- The hand lever on the side of an outdoor safety switch: 46° between OFF and ON, with a padlock at OFF.
- Datum: shaft centre, on the lever's inner face; heights run along the lever's mid position.
- Shaft end: 8.5 mm square with 0.8 mm corners, standing out 2.3 mm, with an M5 thread in its end.
- A fixed guard stops the lever at height 45.5 mm, 31.3 mm each side of centre. The slot it passes through spans 1.7 mm behind the datum face to 5.3 mm in front.
- Guard band: inner face 7 mm in front, reaching height 85 at OFF. Its padlock slot is centred 26.5 mm to the OFF side at height 69.5. Shackle 8 mm.
- The box's cover swings past 3.3 mm behind the datum face.
- Moulded grip: 13 mm thick, 30 long, centred on the lever's end; socket 14.5 mm wide, 21 deep.
- 100 N at the grip, about 114 mm from the shaft.
- 60,000 a year.

The lever must turn a small square without rounding it, pass a narrow slot, and still hold a thick grip clear of the cover. I stamp it from 2.5 mm S355 in a progressive die and paint it.

The torque is 100 N x 114 mm = 11.4 N m. Spread over half of each flat of the square, 2.3 mm deep, that presses about 210 MPa, below the steel's 355 MPa yield.

The arm is 22 mm wide, so its edges meet the guard's stops 23° each side. Its padlock slot, 20 x 11.5 mm, sits 74.5 mm from the shaft and overlaps the guard's at OFF.

At 89.5 mm the arm turns 44° in its plane. Beyond the guard's top it cranks 5.3 mm outward. Without the crank, the 13 mm grip would reach 5.2 mm behind the datum face and catch the cover. With it, the grip's back lies just in front of that face. The 14.5 mm tang is barbed to hold the grip.

The part in CadQuery (millimetres):

```python
"""Lever."""

from math import atan2, cos, radians, sin, tan
import cadquery as cq

LEVER_T = 2.5
LEVER_W = 22
LEVER_EYE = 13
KNEE = 89.5
DOGLEG = 44
NECK_W, CRANK_AT, CRANK, TANG_W, TANG_L = 20, 8.5, 5.3, 14.5, 20
NECK = cq.Location((0, KNEE, 0), (0, 0, 1), -DOGLEG)
GRIP_AT = 16.5
SQUARE = 8.5
SQUARE_R = 0.8

# cranked strip, along y
crank_end = CRANK_AT + 0.75 * CRANK
shift = LEVER_T / 2 * tan(atan2(CRANK, 0.75 * CRANK) / 2)
start, end = CRANK_AT - 2.5, GRIP_AT + TANG_L
bends = [  # y, z, radius
    (CRANK_AT + shift, 0, 2 * LEVER_T),
    (crank_end + shift, CRANK, LEVER_T),
    (crank_end - shift, CRANK + LEVER_T, 2 * LEVER_T),
    (CRANK_AT - shift, LEVER_T, LEVER_T),
]
corners = [(y, z) for y, z, _ in bends]
strip = (
    cq.Workplane("YZ")
    .workplane(offset=-NECK_W / 2)
    .polyline([(start, 0), *corners[:2], (end, CRANK), (end, CRANK + LEVER_T), *corners[2:], (start, LEVER_T)])
    .close()
    .extrude(NECK_W)
)
for y, z, radius in bends:
    strip = strip.edges(cq.selectors.NearestToPointSelector((0, y, z))).fillet(radius)

# outline of the neck and its tang
tang = (
    cq.Workplane("XY")
    .rect(TANG_W, GRIP_AT + TANG_L, centered=(True, False))
    .extrude(10)
    .edges("|Z")
    .fillet(2)
)
barbs = (  # barbs bite into the grip
    cq.Sketch()
    .push([(0, GRIP_AT + TANG_L / 2 - 3.5), (0, GRIP_AT + TANG_L / 2 + 3.5)])
    .trapezoid(TANG_W + 0.6, 3, 80)
)
outline = (
    cq.Workplane("XY")
    .rect(NECK_W, GRIP_AT, centered=(True, False))
    .extrude(10)
    .union(tang)
    .edges("|Z")
    .edges(cq.selectors.BoxSelector((-NECK_W, GRIP_AT - 1, 0), (NECK_W, GRIP_AT + 1, 10)))
    .fillet(1.3)
    .union(cq.Workplane("XY").placeSketch(barbs).extrude(10))
)
neck = strip.intersect(outline)

# arm
w, lean = LEVER_W / 2, radians(DOGLEG)
mitre = (NECK_W / 2 - w * cos(lean)) / sin(lean)
ends = [(NECK * cq.Location((x, CRANK_AT - 2, 0))).toTuple()[0][:2] for x in (NECK_W / 2, -NECK_W / 2)]
arm = (
    cq.Workplane("XY")
    .polyline([(-w, 0), (w, 0), (w, KNEE - mitre), *ends, (-w, KNEE + mitre)])
    .close()
    .extrude(LEVER_T)
)
for (x, y), radius in (((-w, KNEE + mitre), 22), ((w, KNEE - mitre), 2)):
    arm = arm.edges(cq.selectors.NearestToPointSelector((x, y, LEVER_T / 2))).fillet(radius)

padlock = cq.Workplane("XY").center(0, KNEE - 15).slot2D(20, 11.5, 90).extrude(LEVER_T)
square = cq.Workplane("XY").rect(SQUARE + 0.1, SQUARE + 0.1).extrude(LEVER_T).edges("|Z").fillet(SQUARE_R)
arm = (
    arm.union(cq.Workplane("XY").circle(LEVER_EYE).extrude(LEVER_T))
    .cut(padlock)
    .cut(square)
)

result = arm.union(cq.Workplane(obj=neck.val().moved(NECK)))
```
